- Job: seal a flat cover over the elbow end of a hollow, purged robot arm.
- The cover is 5 mm aluminium. From the elbow axis, its edge is an arc of 116 mm radius at the top, running by tangents to a straight lower edge 205 mm below, 242 mm wide, with 30 mm corners.
- Under the cover, the casting's machined rim is 24 mm wide along the edges and wider in the lower corners.
- Seven M6 screws, across and up from the axis: (0, 105), (±99, 35), (±107, −82), (±64, −193).
- The cover is meant to stand 1 mm off the rim.
- Clean air inside at up to 50 mbar; paint solvent and wash-down outside. The cover comes off for service.
- 400 needed a year.

Solvent decides the material: FKM withstands aromatic paint solvents such as xylene, which swell nitrile and EPDM. Ketones and esters, such as acetone and butyl acetate, swell FKM, and many paints and thinners contain them, so against these the need is not fully met. Overspray and splashes dry off the 1 mm edge before they soak in far, but the wash-down must use a cleaner free of them, and a gasket that has swollen must be changed. The pressure is only 50 mbar, so a flat sheet along the rim is enough, and the casting needs no groove.

The sheet is closed-cell FKM sponge 1.6 mm thick, which gives up three eighths of its thickness at the 1 mm gap. The screws could not squeeze a solid sheet so far. Solid rubber keeps its volume, and a strip 24 mm wide and 1.2 mm thick has hardly any room to bulge: to give up a sixth, down to 1 mm, would take over 50 MPa. Seven M6 screws at about 9 kN each give 63 kN on 21,700 mm², or 3 MPa. The cover would press near the screws only, and the joint could leak between them, where they stand up to 128 mm apart.

A soft grade of sponge takes only about 0.1 MPa, or 2.1 kN on its 21,000 mm², and that is still twenty times the pressure inside. Over 128 mm this load, 2.4 N per mm of rim, bows the 5 mm cover by about 0.1 mm, and the sponge is squeezed by 0.6 mm, so it still presses between the screws.

A steel spacer round each screw, 12 mm across, 1 mm thick and bored 6.4 mm, sets the gap and takes the screw's pull, which would crush the sponge. The seven spacers are asked of the cover's designer, for the arm's parts list. The fitter threads them on the screws behind the cover, and they lie in the sheet's holes.

The outside follows the cover's edge, so a fitter can see that it lies right. The inside is the same line moved in by 24 mm, the width of the rim, so nothing hangs into the opening. The 13 mm holes clear the spacers. Their centres lie 11 to 12 mm from the outer edge, which leaves about 4.5 mm of sponge or more outside each hole and 5.5 mm or more inside it.

It is cut from sheet by water jet, never by laser: FKM that burns gives off hydrogen fluoride, which is poisonous. At 400 a year the jet saves a cutting die, and the shape can change with the cover.

The part in FreeCAD (millimetres):

```python
"""Elbow gasket. The elbow axis is at x = 0, y = 1400, and y points up."""

import math
import FreeCAD as App
import Part
from FreeCAD import Vector

UPPER_ARM = 1400
GASKET = 1.6  # closed-cell FKM sponge, free; the spacers set the gap of 1
SPACER_HOLE = 13  # for a steel spacer 12 across round each M6 screw


def polar(r, angle, centre=(0, 0)):
    return centre[0] + r * math.cos(math.radians(angle)), centre[1] + r * math.sin(math.radians(angle))


def both(points):
    """The points, and their mirror images across the upright axis."""
    return [*points, *[(-p[0], *p[1:]) for p in reversed(points) if p[0]]]


RIM_W = 24
ELBOW_SCREWS = both([(0, UPPER_ARM + 105), (99, UPPER_ARM + 35), (107, UPPER_ARM - 82), (64, UPPER_ARM - 193)])


def tongue(half, z, r, corner):
    """From half width at z to a round end of radius r about the elbow."""
    lean = math.degrees(math.atan2(z - UPPER_ARM, half) + math.acos(r / math.hypot(half, z - UPPER_ARM)))
    # distance from the sharp corner to each end of its rounding
    setback = corner / math.tan(math.radians((90 - lean) / 2))
    points = both([
        (half - setback, z),
        polar(corner, (lean - 90) / 2, (half - setback, z + corner)),
        polar(setback, lean + 90, (half, z)),
        polar(r, lean, (0, UPPER_ARM)),
        (0, UPPER_ARM + r),
    ])
    p = [Vector(x, y, 0) for x, y in points]
    edges = [
        Part.Arc(p[0], p[1], p[2]).toShape(),
        Part.LineSegment(p[2], p[3]).toShape(),
        Part.Arc(p[3], p[4], p[5]).toShape(),
        Part.LineSegment(p[5], p[6]).toShape(),
        Part.Arc(p[6], p[7], p[8]).toShape(),
        Part.LineSegment(p[8], p[0]).toShape(),
    ]
    return Part.Face(Part.Wire(edges))


ELBOW_COVER = tongue(121, UPPER_ARM - 205, 116, 30)
window = ELBOW_COVER.makeOffset2D(-RIM_W)
holes = [Part.makeCylinder(SPACER_HOLE / 2, GASKET, Vector(x, y, 0)) for x, y in ELBOW_SCREWS]

piece = ELBOW_COVER.extrude(Vector(0, 0, GASKET))
piece = piece.cut([window.extrude(Vector(0, 0, GASKET)), *holes])

result = piece
Part.show(result)
```
